- Job: houses the key plug and pins inside a ball door knob.
- Datum: knob axis and door face, + outward.
- Sleeve: 20 mm bore, ending at 58 mm, with a 40 degree wide slot that starts at 34.9 mm and is open to that end. The body must turn with it.
- Front cover: lies on the sleeve's end, with an 18.9 mm hole that must keep the body in.
- Ball: at the 58 mm level its inside is 18.7 mm from the axis.
- Plug: 12.6 mm in diameter; its head seats at 60.5 mm, its clip at 34.9 mm.
- Five pin stacks, 2.92 mm in diameter, at 54.5 mm and every 4 mm inward. Drivers are 4.57 mm long and are lifted up to 3.3 mm above the plug. Springs are 2.6 mm across and solid at 2.6 mm.
- The pins load from outside the body, which is then closed.
- Damp air; 200,000 a year.

This is a zinc die casting: a round barrel with a fin for the pins. Casting gives the outside shape, while the plug bore and pin chambers are machined because the lock depends on them.

The barrel is 19.6 mm across in the sleeve and steps down to 18.5 mm through the front cover, which holds it by the shoulder. The fin is 6.5 mm wide where it leaves the barrel, tapers for draft, and stands in the sleeve's slot, so the body turns with the knob.

The bore is 12.7 mm and the chambers 3.1 mm, leaving 0.9 mm between neighbours. The chambers end 17.2 mm from the axis. With a driver fully lifted, 17.2 - 6.3 - 4.57 - 3.3 = 3.0 mm is left for a spring that is solid at 2.6 mm.

A shallow seat along the fin's top takes a cover strip, and metal is staked over its edges. The fin's top edge at the 58 mm end has a 0.5 mm chamfer. With a sharp edge, the corners would pass the ball by less than 0.2 mm, measured square to its wall. That is too little: the body can shift (20 - 19.6) / 2 = 0.2 mm in the sleeve, which leaves nothing for errors in the drawn ball and the casting. The chamfer keeps 0.3 mm free even with the body shifted.

The part in FreeCAD (millimetres):

```python
"""Cylinder body."""

import FreeCAD as App
import Part
from FreeCAD import Vector

PLAY = 0.1
STAKE_OVER = 0.4
BUTTON_R, BUTTON_Z = 9.25, 60.5
BORE_R = 10
SLEEVE_Z = 58
CYLINDER_Z, CYLINDER_BORE, BIBLE_W, BIBLE_Y = 35, 12.7, 6.8, 17.2
BIBLE_CHAMFER = 0.5  # keeps the fin's top corners clear of the ball
COVER_W, COVER_L, COVER_T = 4, 20.5, 0.5
PIN_Z = 54.5
PIN_PITCH = 4
CHAMBER_D = 3.1
CODE = [2, 5, 3, 6, 4]  # each set is pinned, and its keys are cut, to one of 6 ** 5 codes
FLANGE_R = BORE_R - 2 * PLAY
PINS = [PIN_Z - k * PIN_PITCH for k in range(len(CODE))]

staked = True
machined = True

seat = Part.makeBox(
    COVER_W, 2 * COVER_T, COVER_L,
    Vector(-COVER_W / 2, BIBLE_Y, PINS[2] - COVER_L / 2),
)
seat = seat.makeFillet(1, [e for e in seat.Edges if e.BoundBox.YLength > COVER_T])

flange = Part.makeCylinder(FLANGE_R, SLEEVE_Z - CYLINDER_Z, Vector(0, 0, CYLINDER_Z))
button = Part.makeCone(BUTTON_R, BUTTON_R - PLAY, BUTTON_Z - SLEEVE_Z, Vector(0, 0, SLEEVE_Z))
button = button.makeFillet(0.6, [e for e in button.Edges if e.BoundBox.ZMin > BUTTON_Z - 0.01])

half = [(BIBLE_W / 2, 0), (BIBLE_W / 2 - 0.3, BIBLE_Y + 2 * COVER_T)]
outline = half + [(-x, y) for x, y in half[::-1]]
points = [Vector(x, y, CYLINDER_Z) for x, y in outline]
bible = Part.Face(Part.makePolygon(points + points[:1])).extrude(Vector(0, 0, SLEEVE_Z - CYLINDER_Z))
bible = bible.makeChamfer(
    BIBLE_CHAMFER,
    [e for e in bible.Edges if e.BoundBox.ZMin > SLEEVE_Z - 0.01 and e.BoundBox.YMin > BIBLE_Y],
)
part = flange.multiFuse([button, bible]).removeSplitter().cut(seat)

if staked:
    pitch = PINS[0] - PINS[-1] - PIN_PITCH
    stakes = [
        Part.makeBox(
            2 * STAKE_OVER, COVER_T, 3,
            Vector(x - STAKE_OVER, BIBLE_Y + COVER_T, z - 1.5),
        )
        for x in (-COVER_W / 2, COVER_W / 2)
        for z in (PINS[2] - pitch / 2, PINS[2] + pitch / 2)
    ]
    part = part.multiFuse(stakes).removeSplitter()

if machined:
    bore = Part.makeCylinder(CYLINDER_BORE / 2, BUTTON_Z - CYLINDER_Z, Vector(0, 0, CYLINDER_Z))
    chambers = [
        Part.makeCylinder(CHAMBER_D / 2, BIBLE_Y, Vector(0, 0, z), Vector(0, 1, 0))
        for z in PINS
    ]
    part = part.cut(bore).cut(Part.makeCompound(chambers))

result = part.removeSplitter()
Part.show(result)
```
